In a drone's outrunner motor this part links a magnet ring to the shaft and the propeller. Heights are in mm above the motor's mounting face.

- Steel ring: 31.2 bore, 33.5 outside, upper end at 14.
- Fourteen magnets inside the ring, each 20° of arc, from 5.8 to 12.8. They must be evenly spaced while their glue sets.
- Stator: 28 across. Its coils reach up to 14.4, out to 12.7 from the axis.
- Shaft: 5.5 seat, with a shoulder at 16 that this part rests on.
- Propeller: plastic hub, 13 across, underside at 20, clamped by a nut. It must not slip at 0.31 N m.
- Speed 21,500 rpm, thrust 25 N. The coils need air from above.
- 40,000 a year.

At 21,500 rpm the bores and the ring's seat must share one axis. They are turned in one chucking from 7075 aluminium, and the openings are milled afterwards.

A 31.24 mm spigot presses lightly into the ring. It continues downward as 14 teeth, 3 mm long, with 20.4° gaps that space the magnets and share their glue.

Five spokes, 3.2 mm wide and 1.4 to 1.9 mm thick, leave large vents. Peak torque puts 0.31 / 0.0143 / 5 = 4.3 N on each, for about 12 MPa at most. The underside slopes up toward the middle and clears the coils by about half a millimetre.

The shaft bore is 5.47 mm, a press on the seat. The propeller seat has 24 V-grooves, 0.5 mm deep, that bite into the plastic. A 10 mm dish in its centre moves the clamping outward, where it resists torque best.

The model, in FreeCAD:

```python
"""Bell. Its spigot is a light press in the flux ring, and is notched for the magnets."""

import FreeCAD as App
import Part
from FreeCAD import Vector

STATOR_H = 7
Z_STATOR = 5.8
POLES = 14
MAGNET_ARC = 20
MAGNET_PLAY = 0.4
BELL_D = 33.5
RING_ID = 31.2
Z_RING = 3.5
RING_H = 10.5
Z_RIM = Z_RING + RING_H
Z_SPIGOT = Z_STATOR + STATOR_H
Z_TEETH = Z_SPIGOT - 3  # the spigot goes on as a tooth between each two magnets
RIM_ID, RIM_TOP, RIM_BEVEL = 29.2, 16, 0.8
BOSS_D, BOSS_FOOT_D, Z_BOSS_FOOT, Z_COLLAR, Z_PROP = 13, 14, 18, 16, 20
SERRATIONS, SERRATION_DEPTH, SERRATION_FROM, DISH_D, DISH_DEPTH = 24, 0.5, 4.6, 10, 0.2  # the propeller seat bites into the hub
SPOKES, SPOKE_W, VENT_FROM, VENT_TO, VENT_R = 5, 3.2, 7.8, 14.3, 1.3
PRESS_FIT = 0.03
RING_FIT = 0.04
EDGE = 0.3
BELL_SEAT_D, Z_BELL_SEAT = 5.5, Z_PROP - DISH_DEPTH  # the thread passes freely through the bell's bore

Z_AXIS = Vector(0, 0, 1)


def polygon(points):
    """A flat face with sharp corners."""
    return Part.Face(Part.makePolygon(points + points[:1]))


def section(corners):
    """Half section (radius, z) of a round piece."""
    return polygon([Vector(r, 0, z) for r, z in corners])


def polar(shape, count, start_angle=0):
    """Copies of a shape, evenly spaced around the z axis."""
    return [shape.rotated(Vector(0, 0, 0), Z_AXIS, start_angle + i * 360 / count) for i in range(count)]


def bell_outside():
    """From the propeller seat down to the shoulder for the flux ring."""
    return [(BOSS_D / 2, Z_PROP), (BOSS_FOOT_D / 2, Z_BOSS_FOOT), (RIM_ID / 2, RIM_TOP), (BELL_D / 2 - RIM_BEVEL, RIM_TOP), (BELL_D / 2, RIM_TOP - RIM_BEVEL), (BELL_D / 2, Z_RIM)]


def bell_inside():
    """From the tips of the teeth up to the face that bears on the shaft's collar."""
    return [(RIM_ID / 2, Z_TEETH), (RIM_ID / 2, Z_RIM + 0.6), (BOSS_FOOT_D / 2, Z_COLLAR)]


def bell_vents():
    ring = Part.makeCylinder(VENT_TO, Z_PROP).cut(Part.makeCylinder(VENT_FROM, Z_PROP))
    spoke = Part.makeBox(BELL_D / 2, SPOKE_W, Z_PROP, Vector(0, -SPOKE_W / 2, 0))
    vents = ring.cut(polar(spoke, SPOKES)).Solids
    return [vent.makeFillet(VENT_R, [e for e in vent.Edges if e.BoundBox.ZLength > Z_PROP / 2]) for vent in vents]


def serration():
    """One V-groove of the propeller seat, along x, with the round end that its cutter leaves."""
    start, tip = SERRATION_FROM, Z_PROP - SERRATION_DEPTH
    bottom = Vector(start, 0, tip)
    left, right = Vector(start, SERRATION_DEPTH, Z_PROP), Vector(start, -SERRATION_DEPTH, Z_PROP)
    groove = polygon([bottom, left, right]).extrude(Vector(BOSS_FOOT_D / 2 - start, 0, 0))
    end = polygon([bottom, left, Vector(start, 0, Z_PROP)]).revolve(Vector(start, 0, 0), Z_AXIS, 180)
    return groove.fuse(end).removeSplitter()


bore, spigot, notch = (BELL_SEAT_D - PRESS_FIT) / 2, (RING_ID + RING_FIT) / 2, MAGNET_ARC + MAGNET_PLAY
dish = [(bore, Z_BELL_SEAT), (DISH_D / 2, Z_BELL_SEAT), (DISH_D / 2, Z_PROP)]
corners = [*dish, *bell_outside(), (spigot, Z_RIM), (spigot, Z_TEETH + EDGE), (spigot - EDGE, Z_TEETH), *bell_inside(), (bore + EDGE, Z_COLLAR), (bore, Z_COLLAR + EDGE)]
groove = serration()
bell = section(corners).revolve(Vector(0, 0, 0), Z_AXIS, 360)
bell = bell.cut(bell_vents())
magnet = Part.makeCylinder(BELL_D / 2, Z_SPIGOT - Z_TEETH, Vector(0, 0, Z_TEETH), Z_AXIS, notch)
bell = bell.cut(polar(magnet, POLES, -MAGNET_PLAY / 2))
bell = bell.cut(polar(groove, SERRATIONS))

result = bell.removeSplitter()
Part.show(result)
```
